Cover the back of a robot's hand. One shape should serve left and right; we build 200 hands a year.

From the wrist's middle, x goes toward the back of the hand, y across, z up the forearm.
- Palm frame: a plate with its outer face at x = 17 and M3 threads, 3 mm deep, at y = 0, z = -46 and -66. Other screw heads on it reach x = 19, between z = -48 and -71.
- Palm cover: its edge lies at x = -2.5. There its half width is 24.5 at z = -7.5, 29 at -26, 39 at -44, 40.5 at -60 and 38.4 at -75, where the corner rounds off. Meet it flush.
- Cuff: a sleeve of 21.4 mm outer radius ends 1 mm below the wrist's middle. Above z = 8 it widens, to 21.8 at z = 13.5 and 22.2 at 16. The hand tilts ±50° about an axis along y, 2 mm above the middle, and ±35° about one along x, 2 mm below it, without touching the cuff.

The fingers leave at z = -75, so that end stays open. Expect knocks, and a painted finish.

At 200 a year a double-curved cover doesn't pay for a mould, so it is laser-sintered in PA12, smoothed and painted. The nylon bears knocks at a wall of 1.6 mm, which thins to about 1.4 mm where the sides flare between z = -26 and -44.

The outer face lies at about x = 21 to 22 over the plate. Inside the wall that leaves about half a millimetre over the screw heads at x = 19, so the hand stays flat.

Two 10 mm bosses stand on the plate. Each has a 6.4 mm well with a 2 mm floor, so an M3 x 5 screw puts 3 mm into the plate, all that the thread offers. The wells take the heads, though the lower one stands about 0.7 mm proud.

The wrist end is an open rim at z = -13, 12 mm below the cuff with the hand straight. A rim at z = -7.5 would hide more of the wrist, but at 50° its inner edge, 22.9 mm out, would come to 22.9 x cos 50° + 9.5 x sin 50° = 22.0 mm from the forearm's axis, where the cuff's radius is 21.8: a gap of 0.2 mm, less than sintering and paint can vary. With both tilts at their ends it would run about 3 mm into the cuff.

At z = -13 the inner edge comes nearest to the cuff with both tilts at their ends, at about x = 18.6, y = 12. The 35° tilt takes that point to y = 12 x cos 35° + 11 x sin 35° = 16.1, and to 11 x cos 35° - 12 x sin 35° + 4 = 6.1 mm below the upper axis. The 50° tilt then takes it to x = 18.6 x cos 50° + 6.1 x sin 50° = 16.6. There it is 23.2 mm from the forearm's axis and the cuff's radius is 21.6: a gap of about 1.6 mm.

The palm cover would meet the cuff in the same way, so its designer is asked to cut its wrist end back to z = -13 too, which also keeps the two rims flush. The shape is symmetrical about y = 0, with both screws on that line, and so it fits either hand.

The part in CadQuery (millimetres):

```python
"""Hand back."""

import math
import cadquery as cq

PALM = [(-7.5, 24.5, -24.5, 24.5, 24), (-26, 29, -23.5, 21.5, 15), (-44, 39, -23.5, 22, 9), (-60, 40.5, -14, 21.5, 8), (-75, 40, -5, 21, 7)]  # rows: z, half width along y, x of the palm's face, x of the back's face, corner radius
WRIST_END = -13  # z of the rim, about 1.6 mm clear of the cuff with both tilts at their ends
CLEAR = 3.4
BOSS_D, WELL_D, WELL_FLOOR = 10, 6.4, 2
PALM_SEAM = -2.5
WALL = 1.6
REACH = 120


def oblong(z, x0, x1, y0, y1, radius):
    """A rounded rectangle at height z."""
    s = radius * (1 - math.sqrt(0.5))
    return (
        cq.Workplane("XY", origin=(0, 0, z))
        .moveTo(x0, y0 + radius)
        .threePointArc((x0 + s, y0 + s), (x0 + radius, y0))
        .lineTo(x1 - radius, y0)
        .threePointArc((x1 - s, y0 + s), (x1, y0 + radius))
        .lineTo(x1, y1 - radius)
        .threePointArc((x1 - s, y1 - s), (x1 - radius, y1))
        .lineTo(x0 + radius, y1)
        .threePointArc((x0 + s, y1 - s), (x0, y1 - radius))
        .close()
        .val()
    )


def palm_body(inset=0.0):
    sections = [
        oblong(z, palm + inset, back - inset, -half + inset, half - inset, radius - inset)
        for z, half, palm, back, radius in PALM
    ]
    return cq.Workplane(obj=cq.Solid.makeLoft(sections))


PALM_WELLS = [(0, z) for z in (-46, -66)]  # (y, z)
WELL_X = 17


def posts(diameter, start, end):
    """Cylinders along the wells, measured outwards from their inner ends."""
    return (
        cq.Workplane("YZ", origin=(WELL_X + start, 0, 0))
        .pushPoints(PALM_WELLS)
        .circle(diameter / 2)
        .extrude(end - start)
    )


# A shell of the palm's body. Wells take a screw from outside.
room = palm_body(WALL).cut(posts(BOSS_D, 0, REACH))
shell = (
    palm_body()
    .cut(room)
    .cut(posts(CLEAR, -0.5, WELL_FLOOR))
    .cut(posts(WELL_D, WELL_FLOOR, REACH))
)

# The back's side of the seam, below the wrist's rim
keep = (
    cq.Workplane("XY", origin=(PALM_SEAM, 0, WRIST_END))
    .rect(200, 200)
    .extrude(-100)
    .intersect(cq.Workplane("YZ", origin=(PALM_SEAM, 0, 0)).rect(400, 400).extrude(100))
)

result = shell.intersect(keep)
```
